Each of a wafer inspection machine's four ball screw slides, 240 a year, needs a block that holds motor and fixed bearings on one axis. In mm from motor face, centreline and slide's underside, the axis is 29 up; the motor has a 30 pilot and 4.5 holes on a 46 circle at 45 degrees; a 25 coupling, tightened from above, runs from 10 to 42; two 19 × 5 bearings start at 50.5, under a 40 × 30 × 3.42 plate with two M3 screws, level with the axis and 15 to each side; and the block ends by 64, where a 20 long buffer stands at 27, 35 up, against a saddle with screw heads 14 proud. It sits 12 up between walls 68 apart, on M4 threads at 12 and 36, ±27, over a pocket 42 wide and 7 deep; a cover strip lies 48 up from 44 on, with holes at 54, ±22; thrust peaks at 2,700 N.

Motor and bearings must share an axis, so one piece of 6061 has both seats: a 30 mm bore for the pilot and a 19 mm bore for the bearings. It is milled from plate and anodised.

The motor's lower threads lie only 12.7 up, and their holes reach below the 12 mm seat. A stem 41 wide therefore goes down into the pocket, to 6.

Between the bores stands a 4 mm shoulder with a 17 mm hole. Thrust towards the motor presses on a ring of 56 mm²: 2,700 / 56 = 48 MPa. The bearing seat is 9.4 deep for 10 mm of bearings, so the plate clamps the rings.

That plate is let in flush. The saddle's screw heads then leave the buffer 20 - 14 = 6 mm to squeeze; a plate on the face would take 3.4 of it. A window in the top gives access to the coupling.

CAD program (CadQuery, mm):

```python
"""Motor block. Carries the motor and the fixed bearings; the coupling is reached from above."""

import cadquery as cq

CLEAR = {2: 2.4, 3: 3.4, 4: 4.5, 5: 5.5, 6: 6.6, 8: 9, 12: 13.5}
HEAD = {2: 3.8, 3: 5.5, 4: 7, 5: 8.5, 6: 10, 8: 13}
NIP = 0.3  # a seat is so much shallower for each bearing in it, so that the clamp bears on the narrowest rings of ISO 492
STAGE_FLOOR = 12
SCREW_Z = 29
COVER_Z = 48
COVER_T = 3
COVER_X = 44
COVER_SCREW_X = 54
COVER_SCREW_Y = 22
BLOCK_L, BLOCK_W, BLOCK_STEM, BEARING_X = 64, 66, 41, 50.5
BLOCK_SCREWS = [(12, -27), (12, 27), (36, -27), (36, 27)]
FIXED_BEARING = (10, 19, 5)
RETAINER_W = 40
RETAINER_H = 30
RETAINER_HOLES = [(-15, 0), (15, 0)]
RETAINER_X = BEARING_X + 2 * FIXED_BEARING[2]  # let in flush, so that the ball nut's screws leave the long buffer its stroke
STOP_AT = (27, 35)
COUPLING_X = 10
COUPLING_WINDOW_Z = 37

top = COVER_Z + COVER_T
motor_face = cq.Plane.named("YZ", origin=(0, 0, SCREW_Z))
bearing_face = cq.Plane.named("YZ", origin=(BLOCK_L, 0, SCREW_Z))

stem = cq.Workplane("XY", origin=(0, 0, 6)).box(
    BLOCK_L, BLOCK_STEM, STAGE_FLOOR - 6, centered=(False, True, False)
)
cover_step = cq.Workplane("XY", origin=(COVER_X - 0.5, 0, COVER_Z)).box(
    BLOCK_L - COVER_X + 0.5, BLOCK_W, COVER_T, centered=(False, True, False)
)
coupling_window = (
    cq.Workplane("XY", origin=(COUPLING_X + 15, 0, COUPLING_WINDOW_Z))
    .rect(28, 22)
    .extrude(top - COUPLING_WINDOW_Z)
    .edges("|Z")
    .fillet(4)
)
retainer_seat = (
    cq.Workplane("YZ", origin=(RETAINER_X - 2 * NIP, 0, SCREW_Z))
    .rect(RETAINER_W + 2, RETAINER_H + 2)
    .extrude(BLOCK_L - RETAINER_X + 2 * NIP)
    .edges("|X")
    .fillet(5)
)

mount = (
    cq.Workplane("XY", origin=(0, 0, STAGE_FLOOR))
    .box(BLOCK_L, BLOCK_W, top - STAGE_FLOOR, centered=(False, True, False))
    .union(stem)
    .cut(cover_step)
)

# Motor side
mount = (
    mount.copyWorkplane(cq.Workplane(motor_face))
    .circle(30 / 2)
    .cutBlind(BEARING_X - 4)
    .copyWorkplane(cq.Workplane(motor_face))
    .circle(17 / 2)
    .cutBlind(BLOCK_L)
    .cut(coupling_window)
    .copyWorkplane(cq.Workplane(motor_face))
    .polarArray(23, 45, 360, 4)
    .circle(4 / 2)
    .cutBlind(10)
)

# Bearing side
mount = (
    mount.copyWorkplane(cq.Workplane(bearing_face))
    .circle(FIXED_BEARING[1] / 2)
    .cutBlind(BEARING_X - BLOCK_L)
    .cut(retainer_seat)
    .copyWorkplane(cq.Workplane(bearing_face))
    .pushPoints(RETAINER_HOLES)
    .hole(3, BLOCK_L - RETAINER_X + 9)
    .copyWorkplane(cq.Workplane("YZ", origin=(BLOCK_L, 0, 0)))
    .pushPoints([STOP_AT])
    .hole(4, 8)
)

# Screws from above
mount = (
    mount.copyWorkplane(cq.Workplane("XY", origin=(0, 0, top)))
    .pushPoints(BLOCK_SCREWS)
    .cboreHole(CLEAR[4], HEAD[4] + 1, top - STAGE_FLOOR - 27, top - STAGE_FLOOR)
    .copyWorkplane(cq.Workplane("XY", origin=(0, 0, COVER_Z)))
    .pushPoints([(COVER_SCREW_X, -COVER_SCREW_Y), (COVER_SCREW_X, COVER_SCREW_Y)])
    .hole(3, 8)
)

result = mount
```
